Under the two doors of a cabinet 900 mm wide, a cover closes the base, and fingers must get beneath the doors to pull them open. Measured from the floor, the middle and the doors' front face, the doors begin at 633 mm up and are 20 deep, and the frame's front lies 27 back; two hooks, 3 wide and 6 deep, stand 300 either side with shoulders 57 up and tips 9 higher, 10 to 16 back, and a rail takes M5 screws 639 up, at 0 and 380 either way. A hatch of 115 x 139, its lower left corner 387.5 to the left and 149 up, gives a view of a pump's oil glass, and an earth tab sits inside, 350 to the right and 348 up. Forty are needed a year, with no money for dies.

Folding gives this cover both its stiffness and its finger room, so it is 1.5 mm DC01, laser cut, bent on the brake and powder coated.

The face ends 596 mm up. There the sheet steps back 25.5 mm and rises again against the frame, which leaves a gap 37 mm high under the doors for the fingers. The upstand has three 6.5 mm holes for the rail's screws; they lie behind the doors, out of sight.

The bottom flange, 24 mm deep, rests on the hooks' shoulders, and two slots of 8 x 6.6 mm drop over their tips. The hooks thus carry the panel's 7 kg while one fitter puts in the screws. Side flanges 20 mm deep stiffen the edges.

The hatch opening is 118 x 142 mm, which leaves 1.5 mm all round the hatch.

The model, in CadQuery:

```python
"""Front panel. Its underside is z = 0, 57 above the floor."""

import cadquery as cq

HALF_WIDTH = 450
SHEET = 1.5
CORNER_GAP = 0.2
BEND = 2 * SHEET
RELIEF, CORNER = BEND + 0.5, SHEET + CORNER_GAP  # where a bend and its flange end, from the outside of the next flange
DECK_Z = 624
FRAME_FRONT = 27
HOOK_X = 300
CAGE = 30
CAGE_TOP = 1497
CAGE_ZS = (DECK_Z + CAGE / 2, CAGE_TOP - CAGE / 2)
CAGE_SCREW_XS = (-380, 0, 380)
DOOR_T = 20
FRONT_Z, FRONT_H, UPSTAND_H = 57, 539, 56
HATCH_X, HATCH_Z, HATCH_W, HATCH_H, HATCH_GAP = -387.5, 149, 115, 139, 1.5
PANEL_FRONT = 24


def both(half, middle=0):
    return (middle - half, middle + half)


def block(xs, ys, zs):
    """A box between limits."""
    size = [high - low for low, high in (xs, ys, zs)]
    return cq.Workplane().box(*size, centered=False).translate((xs[0], ys[0], zs[0]))


def round_edges(body, middles, radius):
    """Fillets the edges that have these midpoints."""
    edges = [body.edges(cq.selectors.NearestToPointSelector(middle)).val() for middle in middles]
    return body.newObject(edges).fillet(radius)


def end_flange(z, depth):
    """The flat of a top or bottom flange, out to the side flanges."""
    return block(both(HALF_WIDTH - CORNER), (BEND, depth), (z, z + SHEET))


step = FRAME_FRONT - SHEET
top = FRONT_H + UPSTAND_H

# The face with its bottom flange, top flange and upstand
panel = (
    cq.Workplane("YZ", origin=(-HALF_WIDTH + RELIEF, 0, 0))
    .polyline([
        (step, top), (step, FRONT_H), (0, FRONT_H), (0, 0), (PANEL_FRONT, 0),
        (PANEL_FRONT, SHEET), (SHEET, SHEET), (SHEET, FRONT_H - SHEET),
        (FRAME_FRONT, FRONT_H - SHEET), (FRAME_FRONT, top),
    ])
    .close()
    .extrude(2 * (HALF_WIDTH - RELIEF))
)
panel = round_edges(panel, [(0, SHEET, SHEET), (0, SHEET, FRONT_H - SHEET), (0, step, FRONT_H)], SHEET)
panel = round_edges(panel, [(0, 0, 0), (0, 0, FRONT_H), (0, FRAME_FRONT, FRONT_H - SHEET)], BEND)

# A face with a flange at each side; past the ends of their bends the flanges close the corners
inner = HALF_WIDTH - SHEET
sides = (
    cq.Workplane("XY", origin=(0, 0, RELIEF))
    .polyline([
        (-HALF_WIDTH, DOOR_T), (-HALF_WIDTH, 0), (HALF_WIDTH, 0), (HALF_WIDTH, DOOR_T),
        (inner, DOOR_T), (inner, SHEET), (-inner, SHEET), (-inner, DOOR_T),
    ])
    .close()
    .extrude(FRONT_H - 2 * RELIEF)
)
sides = round_edges(sides, [(x, SHEET, FRONT_H / 2) for x in both(inner)], SHEET)
sides = round_edges(sides, [(x, 0, FRONT_H / 2) for x in both(HALF_WIDTH)], BEND)

panel = panel.union(sides)
for x in (-HALF_WIDTH, inner):
    panel = panel.union(block((x, x + SHEET), (BEND, DOOR_T), (0, FRONT_H)))
panel = panel.union(end_flange(0, PANEL_FRONT)).union(end_flange(FRONT_H - SHEET, DOOR_T))

# Hatch opening
hatch = (
    cq.Workplane("XZ", origin=(HATCH_X + HATCH_W / 2, SHEET, HATCH_Z + HATCH_H / 2 - FRONT_Z))
    .rect(HATCH_W + 2 * HATCH_GAP, HATCH_H + 2 * HATCH_GAP)
    .extrude(SHEET)
    .edges("|Y")
    .fillet(1)
)
panel = panel.cut(hatch)

# Holes in the upstand for the rail's screws
screws = (
    cq.Workplane("XZ", origin=(0, FRAME_FRONT, 0))
    .pushPoints([(x, CAGE_ZS[0] - FRONT_Z) for x in CAGE_SCREW_XS])
    .circle(6.5 / 2)
    .extrude(SHEET)
)
panel = panel.cut(screws)

# Hook slots in the bottom flange
for x in both(HOOK_X):
    panel = panel.cut(block(both(4, x), both(3.3, FRAME_FRONT - 14), (0, SHEET)))

result = panel
```
